Each arm of a toy robot ends in a flat shin, and on its outer face stands a tab, 4 mm long, 1.5 mm thick and 3 mm high. Design the blade-shaped hand that goes on it; the same piece serves either arm, and later becomes a beetle's leg or a fin of a drill. The shin is 6 mm thick behind that face, and along the tab's length it ends 9.5 mm from the tab's middle, on the side of the blade's broad end. A wheel's axle ends 6.9 mm inward of the face, so the hand must stay short of it, and the robot's width allows 10.5 mm outward. A child pushes it on and off by hand, many times, and it must not twist on the tab. It should be light, because the arm is held up only by friction. With two in a kit, 400,000 are needed a year.

A solid blade of this size would load the arm's friction and sink in the mould, so the hand is a wedge, open toward the robot, whose broad half is hollow with 1.1 mm walls. It is 31 mm long, tapers from about 11 mm to under 4 mm in width, and has a pitched roof with a narrow ridge. Everything draws in one direction, and it is symmetrical enough to serve both arms. It is moulded in ABS. The tip needs a core too: with one only 3 mm long between slot and tip, it would be solid and about 4 mm thick, and would sink. The core is therefore 5.2 mm long, which leaves about 2.5 mm, as much as beside the slot; any longer, it would thin the roof over its end below 1.1 mm.

The open side is stepped. Its broad end reaches 5.7 mm inward of the shin's face, 1.2 mm short of the axle, and the part over the shin stands 0.2 mm off that face. Outward it takes 9.7 mm.

The slot is 0.06 mm larger than the tab, which keeps the hand square. Three fine round ribs, two on one side and one opposite, narrow it to 1.4 mm and grip the 1.5 mm tab. They bed in at the first push, but the fit still needs close moulding: if tab and slot are each 0.03 mm out the wrong way, the 0.06 mm is gone and the flats bind, and if each is 0.05 mm out the other way, the ribs no longer grip. Both must be held within 0.03 mm, and the mould trimmed to that after its first shots.

The part in build123d (millimetres):

```python
"""Hand. The beetle's leg: a hollow wedge with a socket for the arm's tab.
x runs outward from its innermost rim, which lies 5.7 mm inward of the shin's face, and z from its broad end to its tip."""

from math import radians, tan
from build123d import *

RIB = 1.2
DRAFT = 1
PILOT = 0.06  # the slot is so much larger than the tab, and keeps the hand square
PEG_GRIP = 0.1
TAB_GRIP_R = 0.15
TAB = (1.5, 4)
TAB_L = 3
HAND_TAB_Z = 20
HAND_L = 31
HAND_W, HAND_TIP_W, HAND_RIDGE_X, HAND_RIDGE_W, HAND_ROOF = 11.4, 3.6, 15.4, 2.6, 25
HAND_OPEN = [(0, 0), (0, 6.2), (5.9, 9.4), (5.9, 23.6), (11.6, HAND_L)]
HAND_BACK = [(13, HAND_L), (HAND_RIDGE_X + 0.6, 24), (HAND_RIDGE_X + 0.6, 0.3)]
HAND_SLOT, HAND_NICK_Z, HAND_NOTCH, HAND_WALL = (1.8, 9, 1.3), 23.4, (4.5, 3.8), 1.1


def side(x):
    return Plane.YZ.offset(x)


def level(z):
    return Plane.XY.offset(z)


def outline(points):
    """A polygon; a point's third number rounds that corner."""
    with BuildSketch() as sketch:
        Polygon(*[p[:2] for p in points], align=None)
        for point in points:
            if len(point) > 2:
                fillet(sketch.vertices().sort_by_distance((*point[:2], 0))[0], point[2])
    return sketch.sketch


def inset(points, by):
    """The polygon with every side moved inward."""
    turn = 1 if sum(a[0] * b[1] - b[0] * a[1] for a, b in zip(points, points[1:] + points[:1])) > 0 else -1
    moved = []
    for before, point, after in zip(points[-1:] + points[:-1], points, points[1:] + points[:1]):
        a, b = (Vector(p[1] - q[1], q[0] - p[0]).normalized() * turn for p, q in ((before, point), (point, after)))
        shift = (a + b) * by / (1 + a.dot(b))
        moved.append((point[0] + shift.X, point[1] + shift.Y, *(max(r - by, 0.3) for r in point[2:])))
    return moved


def oblong(w, h, at=(0, 0), angle=0):
    with BuildSketch() as sketch:
        with Locations(at):
            Rectangle(w, h, rotation=angle)
    return sketch.sketch


def hand_body(wall):
    """A wedge under a pitched roof, less so much wall."""
    plan = [(-HAND_W / 2, -1), (HAND_W / 2, -1), (HAND_TIP_W / 2, HAND_L + 1), (-HAND_TIP_W / 2, HAND_L + 1)]
    if wall:
        end = HAND_TAB_Z - 2.2 - wall
        half = [HAND_W / 2 - (HAND_W - HAND_TIP_W) / 2 * (z + 1) / (HAND_L + 2) - wall for z in (wall, end)]
        plan = [(-half[0], wall), (half[0], wall), (half[1], end), (-half[1], end)]
    eaves = HAND_RIDGE_W / 2 + (HAND_RIDGE_X + 2) * tan(radians(HAND_ROOF))
    roof = [(-2, -eaves), (HAND_RIDGE_X, -HAND_RIDGE_W / 2), (HAND_RIDGE_X, HAND_RIDGE_W / 2), (-2, eaves)]
    with BuildPart() as part:
        extrude(side(0) * outline(plan), HAND_RIDGE_X + 1, taper=DRAFT)
        extrude(level(-1) * outline(inset(roof, wall)), HAND_L + 2, mode=Mode.INTERSECT)
    return part.part


def hand_notch():
    depth, width = HAND_NOTCH
    return level(-1) * outline([(-1, -width / 2 - 0.1), (depth, -width / 2, 0.8), (depth, width / 2, 0.8), (-1, width / 2 + 0.1)])


rim, across = HAND_OPEN[2][0], (TAB[0] - PEG_GRIP) / 2 + TAB_GRIP_R
with BuildSketch() as slot:
    with Locations((0, HAND_TAB_Z)):
        Rectangle(TAB[0] + PILOT, TAB[1] + PILOT)
        with Locations((across, TAB[1] / 4), (across, -TAB[1] / 4), (-across, 0)):
            Circle(TAB_GRIP_R, mode=Mode.SUBTRACT)
with BuildPart() as part:
    add(hand_body(0))
    extrude(Plane.XZ * outline(HAND_OPEN + HAND_BACK), 8, both=True, mode=Mode.INTERSECT)
    for way in (1, -1):  # lugs that carry it as a fin of the drill
        extrude(side(0) * oblong(2, 3.2, (way * (HAND_W / 2 - 1.05), 3.8), way * 6.7), RIB)
    add(hand_body(HAND_WALL), mode=Mode.SUBTRACT)
    extrude(side(rim) * slot.sketch, TAB_L, mode=Mode.SUBTRACT)
    extrude(side(rim + TAB_L) * oblong(TAB[0] - 0.2, TAB[1] - 0.2, (0, HAND_TAB_Z)), 4.5, taper=DRAFT, mode=Mode.SUBTRACT)
    extrude(side(rim) * oblong(TAB[0], 5.2, (0, HAND_TAB_Z + 5.9)), 7, taper=DRAFT, mode=Mode.SUBTRACT)  # cores the tip, so that it doesn't stay 4 mm thick
    extrude(side(HAND_RIDGE_X - 2) * oblong(HAND_SLOT[2], HAND_SLOT[1] - HAND_SLOT[0], (0, sum(HAND_SLOT[:2]) / 2)), 3, mode=Mode.SUBTRACT)
    extrude(side(HAND_RIDGE_X - 1) * oblong(6, 1, (0, HAND_NICK_Z)), 2, mode=Mode.SUBTRACT)
    extrude(hand_notch(), 3, mode=Mode.SUBTRACT)

result = part.part
```
